Lid for the box at each end of a table football cabinet; players rest their hands on it and read the score there.

Interfaces:
- It lies between side walls 586 mm apart.
- It closes a box 80 mm wide outside, with a 9 mm wall on the field's side, a 12 mm wall on the outer side and a 15 mm block at each end. All their top edges are level, 20 mm below the cabinet's rim, and are glued to the lid.
- A score rail, 12.5 mm high, is fixed on the lid's centre by two 2.9 mm screws, 122 mm apart, which enter it by 7.5 mm. The rail may stand at most 5 mm above the rim.

Load: a 300 N lean. Environment: dry room. Needed: 40,000 a year.

The lid has to find its own place on four glued edges, so I let it drop into the box. It is 12 mm MDF, 586 x 80 mm, with a 2 mm rebate all round. The pad left in the middle, 556 x 59 mm, fills the opening between walls and blocks, and the 10 mm rim rests on their edges. The pad sits 1.5 mm off centre because one wall is thicker than the other.

With its rim 10 mm thick the lid's face lies 10 mm below the cabinet's rim, and the score rail stands 2.5 mm above it.

A 300 N lean spans only the 59 mm between the walls, so thickness is no concern. Two 2 mm pilot holes, 122 mm apart, keep the rail's screws from splitting the board. The lid is routed and painted, with the glue faces left bare.

CAD program (CadQuery, mm):

```python
"""End top. Underside up; a rebate all round takes the walls and cleats."""

import cadquery as cq

WIDTH = 610
BOARD = 12
INSIDE = WIDTH - 2 * BOARD
BOX_W = 80
GOAL_T = 9
CLEAT_T = 15
REBATE = 2
ROOM_W = BOX_W - BOARD - GOAL_T
ROOM_OFF = (GOAL_T - BOARD) / 2
RAIL_L = 140
POST_D = 18
RAIL_SCREWS = RAIL_L - POST_D
SMALL_PILOT = 2
ON_FLOOR = (True, True, False)

top = (
    cq.Workplane("XY")
    .box(INSIDE, BOX_W, BOARD - REBATE, centered=ON_FLOOR)
    .union(
        cq.Workplane("XY", origin=(0, ROOM_OFF, 0))
        .box(INSIDE - 2 * CLEAT_T, ROOM_W, BOARD, centered=ON_FLOOR)
    )
    .faces(">Z")
    .workplane(origin=(0, 0, 0))
    .pushPoints([(-RAIL_SCREWS / 2, 0), (RAIL_SCREWS / 2, 0)])
    .hole(SMALL_PILOT)
)

result = top
```
